At the end of a small actuator's rod, a fork carries one axis of a universal joint. Take the joint's centre as datum. A 1.55 mm steel pin, 5.6 mm long, passes through it and turns in the fork, and a 2.8 mm cube sits on that pin. Two lugs of the other half, with round ends of 1.3 mm radius and outer faces 5.6 mm apart, swing about the pin by up to 42° each way. The plate that carries them lies 3.2 mm from the centre, on the side away from the rod, and tilts by up to 48° about the cube's other axis. The rod's shoulder lies 5.4 mm from the centre, with a 2 mm spigot reaching 2.2 mm further in. The rod pushes with 12 N at most. The whole joint works among gel and soft silicone and must stay within 4 mm of the rod's axis; 30 forks are used a year.

Twelve newtons is little for a part this size, so clear printed resin will do, and at 30 a year it needs no tool. Both prongs are drilled in line to 1.6 mm after printing, because a printed hole would not hold the pin's 0.05 mm of play.

The prongs stand 3 mm apart, 0.1 mm clear of the cube on each side, and are 1.3 mm thick. Under 12 N the pin bears on them with 12/(2 × 1.3 × 1.55) = 3 MPa. They thicken toward the base, which is 6 × 4.2 mm.

The throat lies 3.1 mm from the centre. At 42° the lugs' corners reach 2.84 mm, so they pass. The prongs end 1.4 mm beyond the centre. With the plate at 48° their corners reach 2.8 × sin 48° + 1.4 × cos 48° = 3.02 mm toward it, and clear it by 0.18 mm. The spigot is bonded in a 2.1 mm hole, and the neck seats on the rod's shoulder, which takes the push instead of the glue.

The model, in FreeCAD:

```python
"""Rod fork. About the middle of its cross. Its prongs thicken toward the base, and its neck seats on the rod's shoulder."""

import FreeCAD as App
import Part
from FreeCAD import Vector

LEAD_IN = 0.15
YOKE_PIN_HOLE = 1.6
EDGE = 0.1
SPIGOT_HOLE = 2.1
YOKE_GAP = 3
YOKE_W = 5.6
FORK_EYE_R = 1.4
FORK_THROAT, FORK_L = 3.1, 4.4
FORK_BASE_L, FORK_BASE_W, FORK_CORNER = 6, 4.2, 0.3
FORK_NECK_D, FORK_NECK_L, FORK_COLLAR_D, FORK_COLLAR_L = 3.7, 1, 4.1, 0.5
YOKE_LEAD_IN = 0.3
ROD_Z = FORK_L + FORK_NECK_L
ALONG_X = App.Rotation(Vector(0, 1, 0), 90)


def post(d, z0, z1):
    """A round boss, or a bore, along z."""
    return Part.makeCylinder(d / 2, abs(z1 - z0), Vector(0, 0, min(z0, z1)))


def cone(d0, d1, z0, z1):
    return Part.makeCone(d0 / 2, d1 / 2, z1 - z0, Vector(0, 0, z0))


def pin_hole(d, along, length):
    """A hole for a pin, across z, with a lead-in at each end."""
    tools = [
        post(d, -length / 2, length / 2),
        cone(d, d + 2 * EDGE, length / 2 - EDGE, length / 2),
        cone(d + 2 * EDGE, d, -length / 2, EDGE - length / 2),
    ]
    matrix = App.Placement(Vector(0, 0, 0), along).toMatrix()
    return [tool.transformed(matrix) for tool in tools]


def socket(d, face, depth):
    """A seat with a lead-in, sunk toward -z; the spigot's runs through to the throat."""
    return [post(d, face - depth, face), cone(d, d + 2 * LEAD_IN, face - LEAD_IN, face)]


# the block and the front outline run on below the eyes, which the side outline rounds off
fork = Part.makeBox(FORK_BASE_L, FORK_BASE_W, 2 * FORK_L, Vector(-FORK_BASE_L / 2, -FORK_BASE_W / 2, -FORK_L))
fork = fork.makeFillet(FORK_CORNER, [e for e in fork.Edges if e.BoundBox.ZLength > FORK_L])

flank = [(FORK_EYE_R, 0), (FORK_EYE_R, FORK_EYE_R), (FORK_BASE_W / 2, FORK_THROAT), (FORK_BASE_W / 2, FORK_L)]
flank += [(-y, z) for y, z in flank[::-1]]
outline = Part.makePolygon([Vector(-FORK_BASE_L, y, z) for y, z in flank])
eye = Part.Arc(
    Vector(-FORK_BASE_L, -FORK_EYE_R, 0),
    Vector(-FORK_BASE_L, 0, -FORK_EYE_R),
    Vector(-FORK_BASE_L, FORK_EYE_R, 0),
).toShape()
side = Part.Face(Part.Wire(outline.Edges + [eye])).extrude(Vector(2 * FORK_BASE_L, 0, 0))
fork = fork.common(side)

back = [(YOKE_W / 2, -FORK_L), (YOKE_W / 2, FORK_EYE_R), (FORK_BASE_L / 2, FORK_THROAT), (FORK_BASE_L / 2, FORK_L)]
back += [(-x, z) for x, z in back[::-1]]
outline = Part.makePolygon([Vector(x, -FORK_BASE_W, z) for x, z in back + back[:1]])
front = Part.Face(outline).extrude(Vector(0, 2 * FORK_BASE_W, 0))
fork = fork.common(front)

throat = Part.makeBox(YOKE_GAP, 2 * FORK_BASE_W, 2 * FORK_THROAT, Vector(-YOKE_GAP / 2, -FORK_BASE_W, -FORK_THROAT))
fork = fork.cut(throat).removeSplitter()

inside = [e for e in fork.Edges if abs(abs(e.CenterOfMass.x) - YOKE_GAP / 2) < 1e-4]
fork = fork.makeChamfer(YOKE_LEAD_IN, [e for e in inside if e.CenterOfMass.z < FORK_THROAT - EDGE])

neck = post(FORK_NECK_D, FORK_L, ROD_Z)
collar = post(FORK_COLLAR_D, ROD_Z - FORK_COLLAR_L, ROD_Z)
fork = fork.multiFuse([neck, collar]).removeSplitter()

for tool in socket(SPIGOT_HOLE, ROD_Z, ROD_Z - FORK_THROAT) + pin_hole(YOKE_PIN_HOLE, ALONG_X, YOKE_W):
    fork = fork.cut(tool)

result = fork.removeSplitter()
Part.show(result)
```
